Please design the rain and sun roof of a robotic mower's dock, 50,000 a year.

Datum: a plane tilted 7.8°, high at the front, with its origin on the centreline. Two steel rails, 23 mm wide, run fore and aft under the roof, 474 mm apart between centres, their tops 5.5 mm below the plane. Each takes three M4 screws, at the origin's station and 185 mm ahead of and behind it.

The parked mower reaches from 292 mm ahead of the origin to 226 mm behind it, and is 327 mm wide. The charging contacts are 225 mm behind. The mower's highest point is 19 mm below the plane.

The rails carry the bending when someone leans on the front edge with 100 N. The roof spans between them. Allow for a temperature change of 40 K against the steel. Water must not stand on it.

A large weatherproof shell at this volume is an injection moulding, and ASA keeps its strength and colour in sun. The roof is 617 mm long and 507 mm wide, so it overhangs mower and contacts on all sides.

The skin is 3 mm thick. A turned-down rim and three long and four cross ribs, 1.5 mm thick, stiffen the span between the rails. The ribs end 2 mm above the datum plane, 21 mm clear of the mower.

The six screws sit in sunk cups with 3 mm floors on the rails. ASA grows more than steel: 185 mm × 83 × 10⁻⁶ × 40 K = 0.6 mm lengthwise at the end screws, and 0.8 mm to each side across the roof. Holes of 5.5 mm would leave 0.75 mm round an M4 screw, and the rails' own 4.5 mm holes add 0.25 mm. At the four end screws the two shifts together make 1.0 mm, which would take up all this play and leave none for the moulding's tolerance. So the roof's holes are 6.5 mm, with a 9 mm washer under each screw head. The play is then 1.25 mm + 0.25 mm = 1.5 mm, of which 0.5 mm is left for tolerance.

In the cold a roof 504 mm wide would jam on the rails: its rim would clear each rail by only 0.2 mm, and 40 K draws it in by 0.8 mm. So each side of the rim stands 1.5 mm further out. It clears the rail by 1.7 mm, and by 0.9 mm in the cold.

The crown has a shallow dish with ten flutes. Its rear bank rises at 8.1° against the 7.8° tilt, so it lies almost level and holds back only a film of water. The flutes, 1.1 mm deep at most, keep a few drops. Without a drain, water would stand about 1.8 mm deep in the six screw cups. So a groove 3 mm wide, flush with the cup's floor, runs from the rear outer side of each out through the rim. It slants 45° to the rear, so with the roof's tilt it falls at 5.5°. Beside the cup the groove would cut through the skin, so the cup's 3 mm floor runs on beneath it as far as the rim.

The part in CadQuery (millimetres):

```python
"""Roof."""

import math
import cadquery as cq

RIB = 1.5
FINE_DRAFT = 0.6  # ribs, bosses and bores
SIDES = (-1, 1)
M4_CLEAR = 4.5
ROOF_WALL = 3
ROOF_ROWS = [  # height, front x, rear x, half width, front radius, rear radius, bow of sides and front; the inner crease's share of the wall down and in
    (-16, -296, 314, 253.5, 76, 45, 0, 2200, 1, 1), (-2, -295.6, 313.6, 253.1, 76, 45, 0, 2200, 0.8, 1),
    (9, -270, 298, 190, 62, 48, 4000, 2200, 1, 0.2), (17.5, -252, 286, 142, 52, 52, 1900, 2200, 1, 0.1)]
ROOF_HOLLOW = [(18, -240, 274, 131, 42, 42, 1900, 2200), (12, -186, 232, 96, 22, 22, 480, 2200)]
ROOF_SCREWS_X, ROOF_SCREW_Y, ROOF_CUP_D, RAIL_TOP = (-185, 0, 185), 237, 14, -5.5
ROOF_DRAIN_X, ROOF_DRAIN_RUN, ROOF_DRAIN_W = 5, 20, 3  # each cup's groove: its start behind the screw, its run both rearward and outward, its width
GRILLE_X, GRILLE_PITCH, GRILLE_LENGTHS, GRILLE_W, GRILLE_R = -18, 14, (200, 196, 188, 174, 156), 7, 68
ROOF_RIBS_X, ROOF_RIBS_Y, ROOF_RIB_Z = (-150, -50, 50, 150), (-70, 0, 70), 2


def slope(degrees):
    return math.tan(math.radians(degrees))


def both(half, rear_bow=0):
    """The corners of a symmetric plan from those of its +y half, listed from the rear to the front."""
    half = [(*c, 0)[:4] for c in half]
    bows = [rear_bow] + [c[3] for c in half]
    return half + [(x, -y, r, bows[i]) for i, (x, y, r, _) in reversed(list(enumerate(half)))]


def oblong(x0, x1, y0, y1, r):
    return [(x1, y0, r), (x1, y1, r), (x0, y1, r), (x0, y0, r)]


def outline(corners, z=0, inset=0):
    """A smooth closed wire round corners (x, y, radius[, radius of the bowed side that follows]), anticlockwise."""
    points, count, arcs = [cq.Vector(c[0], c[1], z) for c in corners], len(corners), []
    right = lambda v: cq.Vector(v.y, -v.x, 0).normalized()
    for i, p in enumerate(points):
        a, b = right(p - points[i - 1]), right(points[(i + 1) % count] - p)
        turn, mitre = math.copysign(1, a.cross(b).z), (a + b) * (1 / (1 + a.dot(b)))
        r = turn * max(corners[i][2] - turn * inset, 0.4)
        arcs.append((p - mitre * (inset + r), r))
    sides = []
    for i, (c0, r0) in enumerate(arcs):
        (c1, r1), out = arcs[(i + 1) % count], right(points[(i + 1) % count] - points[i])
        if bow := (*corners[i], 0)[3]:
            bow, span = bow - inset, (c1 - c0).Length
            along = ((bow - r0) ** 2 - (bow - r1) ** 2 + span**2) / (2 * span)
            centre = c0 + (c1 - c0) * (along / span) - right(c1 - c0) * math.sqrt((bow - r0) ** 2 - along**2)
            n0, n1 = (c0 - centre).normalized(), (c1 - centre).normalized()
            sides.append((n0, n1, cq.Edge.makeThreePointArc(c0 + n0 * r0, centre + (n0 + n1).normalized() * bow, c1 + n1 * r1)))
        else:
            sides.append((out, out, cq.Edge.makeLine(c0 + out * r0, c1 + out * r1)))
    edges = []
    for i, (c, r) in enumerate(arcs):
        a, b = sides[i - 1][1], sides[i][0]
        edges += [cq.Edge.makeThreePointArc(c + a * r, c + (a + b).normalized() * r, c + b * r), sides[i][2]]
    return cq.Wire.assembleEdges(edges)


def lofted(rows):
    """A solid with a crease at each row (corners, z, inset)."""
    return cq.Solid.makeLoft([outline(*row) for row in rows], True)


def post(at, d, z0, z1, draft=FINE_DRAFT):
    """A round boss or hole, d across at z0, narrowing by the draft up to z1."""
    base, up = cq.Vector(at[0], at[1], z0), cq.Vector(0, 0, 1)
    if not draft:
        return cq.Solid.makeCylinder(d / 2, z1 - z0, base, up)
    return cq.Solid.makeCone(d / 2, d / 2 - (z1 - z0) * slope(draft), z1 - z0, base, up)


def web(a, b, z0, z1, t=RIB, draft=FINE_DRAFT):
    """A straight rib from a to b, t thick at its edge z1 and thicker by the draft toward its root z0."""
    a, b = cq.Vector(*a), cq.Vector(*b)
    way = (b - a).normalized()
    side, grow = cq.Vector(-way.y, way.x, 0), abs(z1 - z0) * slope(draft)
    ring = lambda z, g: cq.Wire.makePolygon(
        [p + way * (e * g) + side * (s * (t / 2 + g)) + cq.Vector(0, 0, z) for p, e, s in ((a, -1, -1), (b, 1, -1), (b, 1, 1), (a, -1, 1))],
        close=True)
    return cq.Solid.makeLoft([ring(z0, grow), ring(z1, 0)], True)


def pair(shape):
    return [shape, shape.mirror("XZ")]


def group(shapes):
    return cq.Workplane("XY").newObject(shapes)


def roof_form(inset=0):
    plan = lambda front, rear, half, r0, r1, bow, nose: both([(rear, half, r1, bow), (front, half, r0, nose)])
    skin = lofted([(plan(*row), h - inset * down, inset * inward) for h, *row, down, inward in ROOF_ROWS])
    return cq.Workplane(obj=skin).cut(lofted([(plan(*row), h - inset, -0.1 * inset) for h, *row in ROOF_HOLLOW]))


floor, screws = ROOF_HOLLOW[1][0], [(x, s * ROOF_SCREW_Y) for x in ROOF_SCREWS_X for s in SIDES]
drains = [((x + ROOF_DRAIN_X, y), (x + ROOF_DRAIN_X + ROOF_DRAIN_RUN, y + math.copysign(ROOF_DRAIN_RUN, y))) for x, y in screws]

ribs = [web((x, -215), (x, 215), 20, ROOF_RIB_Z) for x in ROOF_RIBS_X] + [web((-290, y), (305, y), 20, ROOF_RIB_Z) for y in ROOF_RIBS_Y]
# the cups' floors run on under their drains as far as the rim
cups = [post(at, ROOF_CUP_D + 4.4, RAIL_TOP, 5, -3) for at in screws] + [web(*ends, 5, RAIL_TOP, ROOF_DRAIN_W + 4.4, 3) for ends in drains]
roof = roof_form().cut(roof_form(ROOF_WALL).cut(group(ribs + cups), clean=False))

# the holes leave room for growth; a 9 mm washer lies under each screw head
roof = roof.cut(group([hole for at in screws for hole in (post(at, ROOF_CUP_D, RAIL_TOP + ROOF_WALL, 8, -3), post(at, M4_CLEAR + 2, RAIL_TOP - 1, 0, 0))]))
roof = roof.cut(group([web(*ends, 8, RAIL_TOP + ROOF_WALL, ROOF_DRAIN_W, 3) for ends in drains]))

# fluting on the crown, deeper within a circle
flutes = []
for k, length in enumerate(GRILLE_LENGTHS):
    y, w = (k + 0.5) * GRILLE_PITCH, GRILLE_W / 2
    lens = [(GRILLE_X + u * length, y + v * w, 0.5) for u, v in ((0.5, -0.2), (0.5, 0.2), (0.3, 1), (-0.3, 1), (-0.5, 0.2), (-0.5, -0.2), (-0.3, -1), (0.3, -1))]
    half_x, half_y = math.sqrt(GRILLE_R**2 - y**2), w - 1.2
    core = oblong(GRILLE_X - half_x, GRILLE_X + half_x, y - half_y, y + half_y, 2)
    flutes += pair(lofted([(lens, floor - 0.5), (lens, floor + 1)]).fuse(lofted([(core, floor - 1.1), (core, floor + 1)])).clean())
roof = roof.cut(group(flutes))

result = roof
```
